The stator of a small brushless motor is stacked from these sheets to a height of 3.4 mm, on a tube of 5.2 mm diameter. Around it turn twelve magnet poles with an inner radius of 6.73 mm at up to 50,000 rpm, so the field changes at 5 kHz. Nine coils of 14 turns of 0.23 mm wire are wound on the finished stack over 0.1 mm of insulation. With four motors in each of 5,000 aircraft, 20,000 stacks are built a year.

At 5 kHz, eddy losses decide the sheet's thickness. They grow with its square, so 0.35 mm sheet would lose about three times as much as 0.2 mm. M270-35A is a 0.35 mm grade, so I order 0.2 mm sheet, NO20, which is worked the same way, 17 sheets to a stack. That makes 340,000 a year, which calls for a progressive stamping tool.

The outside is 13 mm, leaving a 0.23 mm air gap. Nine teeth 1.3 mm wide take one coil each. The yoke is 0.79 mm deep at its thinnest, behind the middle of each slot, more than half a tooth, because each side of it carries half a tooth's flux. The slot mouths are 1 mm wide and pass the wire with room for the insulation.

A small round notch in the bore lines the sheets up on the stacking mandrel. It lies behind a tooth, so the yoke keeps its full depth between the teeth.

The model, in build123d:

```python
"""Lamination."""

import math
from build123d import *

TUBE_D = 5.2
STATOR_D = 13
SHEET_T = 0.2
TEETH = 9
STATOR_BORE, YOKE_D, TOOTH_W, SHOE_R, SLOT_GAP = TUBE_D + 0.04, 6.9, 1.3, 5.85, 1
KEY_D = 0.6  # a notch in the bore, by which the sheets line up on the stacking mandrel


def slot_outline(beyond):
    """One winding slot about +X as (x, y, corner radius), its mouth carried out to the radius given."""
    half = math.pi / TEETH
    flank = lambda r: Vector(math.sqrt(r * r - TOOTH_W**2 / 4), -TOOTH_W / 2).rotate(Axis.Z, math.degrees(half))
    root, shoe = flank(YOKE_D / 2), flank(SHOE_R)
    side = [(root.X, root.Y, 0.25), (shoe.X, shoe.Y, 0.25), (SHOE_R + 0.05, SLOT_GAP / 2, 0.2), (beyond, SLOT_GAP / 2, 0.2)]
    return [(x, -y, r) for x, y, r in side] + side[::-1]


def stator_slot():
    with BuildSketch() as slot:
        corners = slot_outline(STATOR_D / 2 + 0.5)
        Polygon(*[c[:2] for c in corners], align=None)
        for x, y, r in corners:
            fillet(slot.vertices().sort_by_distance((x, y, 0))[0], r)
    return slot.sketch


with BuildPart() as sheet:
    with BuildSketch():
        Circle(STATOR_D / 2)
        Circle(STATOR_BORE / 2, mode=Mode.SUBTRACT)
        with Locations((-STATOR_BORE / 2, 0)):
            Circle(KEY_D / 2, mode=Mode.SUBTRACT)
        with PolarLocations(0, TEETH):
            add(stator_slot(), mode=Mode.SUBTRACT)
    extrude(amount=SHEET_T)

result = sheet.part
```
